This is the top member of a spraying drone's frame, 38 mm above a matching lower member; 300 are needed a year, for wet outdoor use. From the machine's centre, x forward, it joins four arm blocks on the 45° diagonals (M4 threads at radii 181 and 205, 7 mm either side of the arm's line), M4 spacers at (−45, ±95) and (55, ±95), M4 mast posts at (135, ±24) and (195, ±24), panel pillars for 2.9 mm screws at (205, ±36) and (−121, ±40), and a socket tower with M3 bolts at (−142, −108) and (−94, −88). A tray pan of 181.6 × 177.6 mm, corners 6.5 mm, hangs through it at x = 25 and is held by M4 screws at (−73, ±55) and (123, ±55). Grommets need 18 mm at (156, ±66) and 11 mm at (−100, 11) and (−89, −11). Each arm brings 1 kN in plane, and yawing shifts load from one diagonal to the other. Between the arms the cover leaves x −134 to 220 and y ±139.

The main load lies in the plane, so a flat sheet is enough: 2 mm 6061, laser-cut and anodised. At an arm's root the outline is about 50 mm wide, less two 4.5 mm holes, and 1 kN over 82 mm² is 12 MPa. From there it widens into the middle, so the four arms join around the opening.

That opening is the weak place. I cut it 182 × 178 mm, which gives the pan 0.2 mm all round and leaves 47 mm of plate beside it. Yawing pushes on one diagonal and relieves the other, which shears the frame around the hole and peaks at its corners. I give them 7 mm radius, as large as the pan's own corners allow. I estimate 78 MPa each way there, against a fatigue limit near 93 MPa, so this is where to look for cracks.

The tray's screws need threads that 2 mm of sheet can't give, so those four holes are 5.4 mm, for clinch nuts. The other screw holes are plain clearance.

The part in FreeCAD (millimetres):

```python
"""Upper plate."""

import FreeCAD as App
import Part
from FreeCAD import Vector

CLEAR = {3: 3.4, 4: 4.5}  # clearance holes by thread
FOLD_R = 251
ARM_ANGLES = (-45, 45, 135, -135)
PLATE_T = 2
PLATE_HALF = [(214, 48), (148, 112), (167, 133), (133, 167), (100, 136), (-104, 136), (-135, 165), (-167, 133), (-150, 100), (-128, 62)]
HATCH, HATCH_CORNER = (-66, 116, 89), 7  # from x, to x, half width
TRAY_SCREWS = [(x, y) for x in (-73, 123) for y in (-55, 55)]
CLINCH_D = 5.4
SPACERS = [(x, y) for y in (-95, 95) for x in (-45, 55)]
VISOR_POSTS = [(205, -36), (205, 36)]
TAIL_POSTS = [(-121, -40), (-121, 40)]
LOOM_HOLES = [(156, -66), (156, 66)]
MAIN_HOLES = [(-100, 11), (-89, -11)]
MAIN_GROMMET_D = 11
GROMMET_D = 18
BLOCK_TOP_SCREWS = [(x, y) for x in (-70, -46) for y in (-7, 7)]
TOWER_SCREWS = [(-142, -108), (-94, -88)]
CONTROLLER_X = 165
MAST_POSTS = [(CONTROLLER_X + x, y) for x in (-30, 30) for y in (-24, 24)]


def round_corners(solid, corner):
    """Fillet the upright edges of a flat solid."""
    return solid.makeFillet(corner, [e for e in solid.Edges if e.BoundBox.ZLength > PLATE_T / 2])


def outline(points, height, corner):
    """Prism on a polygon with rounded corners."""
    wire = Part.makePolygon([Vector(x, y, 0) for x, y in [*points, points[0]]])
    return round_corners(Part.Face(wire).extrude(Vector(0, 0, height)), corner)


def block(x0, x1, y0, y1, z0, z1, corner):
    return round_corners(Part.makeBox(x1 - x0, y1 - y0, z1 - z0, Vector(x0, y0, z0)), corner)


def holes(centres, d, z0, z1):
    return [Part.makeCylinder(d / 2, z1 - z0, Vector(x, y, z0)) for x, y in centres]


def both_sides(half):
    return [*half, *((x, -y) for x, y in reversed(half))]


def on_arms(points):
    """Points given from a fold axis, for all four arms, in the frame's plan."""
    placed = []
    for angle in ARM_ANGLES:
        turn = App.Rotation(Vector(0, 0, 1), angle)
        for x, y in points:
            p = turn.multVec(Vector(FOLD_R + x, y, 0))
            placed.append((p.x, p.y))
    return placed


x0, x1, half = HATCH
plate = outline(both_sides(PLATE_HALF), PLATE_T, 5)
plate = plate.cut(block(x0, x1, -half, half, 0, PLATE_T, HATCH_CORNER))
plate = plate.cut(
    holes(on_arms(BLOCK_TOP_SCREWS) + SPACERS + MAST_POSTS, CLEAR[4], 0, PLATE_T)
    + holes(VISOR_POSTS + TAIL_POSTS + TOWER_SCREWS, CLEAR[3], 0, PLATE_T)
    + holes(LOOM_HOLES, GROMMET_D, 0, PLATE_T)
    + holes(MAIN_HOLES, MAIN_GROMMET_D, 0, PLATE_T)
    + holes(TRAY_SCREWS, CLINCH_D, 0, PLATE_T)
)

result = plate
Part.show(result)
```
